We need a removable lid for the sloping nose of a robot's hull, over its electronics. Take the seam with the flat deck as datum. From there the nose falls at 20 degrees for 303 mm, measured along the slope, and ends at a vertical front plate. The hull is 400 mm wide outside. The lid rests on the hull's rim and presses on a foam gasket just inside it. The gasket is a closed frame, and its upper strip crosses the hull 3 mm from the seam. Rain that enters the seam runs out at the sides, between this strip and the deck's own gasket. M5 threads wait 185 mm either side of centre, at 40 and 225 mm from the seam, and one on the centre line at 289 mm. Two guard posts stand against the hull's sides and take up the first 17 mm from the seam. A stiffening angle will be glued under the lid along the seam edge, from 25 to 50 mm from the seam, clear of the gasket. Rain and hose water must not get in. Make 25 a year.

Water is the main concern, so the lid overlaps the hull on three sides. It is laser-cut from 2 mm 5052-H32, an alloy that bends well and resists corrosion, and has three lips bent down.

The side lips hang 1.8 mm outside the hull and reach 15 mm below its rim, so rain drips off beyond the gasket. The front lip is bent by only 70 degrees. With the 20 degree slope, that makes it hang upright along the front plate.

The side lips stop 31 mm short of the seam, to clear the guard posts. Nearer the seam the sheet also steps in by 2 mm a side, so that it lies between the posts. The seam edge stays flat, with 0.5 mm of room to the deck, because the glued angle stiffens it.

Five 5.5 mm holes match the threads, so the lid comes off with five screws.

The part in CadQuery (millimetres):

```python
"""Nose cover."""

import math
import cadquery as cq

NY = (0, -1, 0)
NZ = (0, 0, -1)
SIDES = (-1, 1)
CLEAR = {3: 3.4, 4: 4.5, 5: 5.5, 6: 6.6, 8: 9, 10: 11, 12: 13}


def polar(r, angle, about=(0, 0)):
    return about[0] + r * math.cos(math.radians(angle)), about[1] + r * math.sin(math.radians(angle))


def grid(xs, ys):
    return [(x, y) for x in xs for y in ys]


def both(size):
    return -size, size


HULL_X = 200
SIDE_T = 5
INSIDE_X = HULL_X - SIDE_T
NOSE_Y = -530
CREASE_Y = -245
NOSE_SLOPE = 20
NOSE_RUN = (CREASE_Y - NOSE_Y) / math.cos(math.radians(NOSE_SLOPE))
COVER_T = 2
COVER_X = HULL_X - 0.2
LEDGE_W = 20
LEDGE_X = INSIDE_X - LEDGE_W / 2
NOSE_SCREWS = (-225, -40)
FRONT_LEDGE_Y = -299 + LEDGE_W / 2
NOSE_HOLES = grid(both(LEDGE_X), NOSE_SCREWS) + [(0, FRONT_LEDGE_Y)]


def fold(edge, out, up, width, t, r, leg, angle=90):
    """A flange bent toward up. edge is the middle of the bend's start, on the face that becomes its outside."""
    across = cq.Plane(origin=edge, xDir=out, normal=cq.Vector(*out).cross(cq.Vector(*up)))
    centre, middle, end = (0, r + t), angle / 2 - 90, angle - 90
    a, b = polar(r, end, centre), polar(r + t, end, centre)
    return (
        cq.Workplane(across)
        .moveTo(0, 0)
        .threePointArc(polar(r + t, middle, centre), b)
        .lineTo(*polar(leg, angle, b))
        .lineTo(*polar(leg, angle, a))
        .lineTo(*a)
        .threePointArc(polar(r, middle, centre), (0, t))
        .close()
        .extrude(width / 2, both=True)
    )


edge, front, top = COVER_X, -NOSE_RUN, -0.5
half = [(edge, front), (edge, -27), (edge - 2, -25), (edge - 2, top)]

piece = (
    cq.Workplane("XY")
    .polyline(half + [(-x, y) for x, y in reversed(half)])
    .close()
    .extrude(COVER_T)
)
piece = piece.union(fold((0, front, COVER_T), NY, NZ, 2 * edge, COVER_T, 2, 15, 90 - NOSE_SLOPE))
for s in SIDES:
    piece = piece.union(
        fold((s * edge, (front - 30) / 2, COVER_T), (s, 0, 0), NZ, -30 - front - 2, COVER_T, 2, 13)
    )
piece = piece.cut(cq.Workplane("XY").pushPoints(NOSE_HOLES).circle(CLEAR[5] / 2).extrude(COVER_T))

result = piece
```
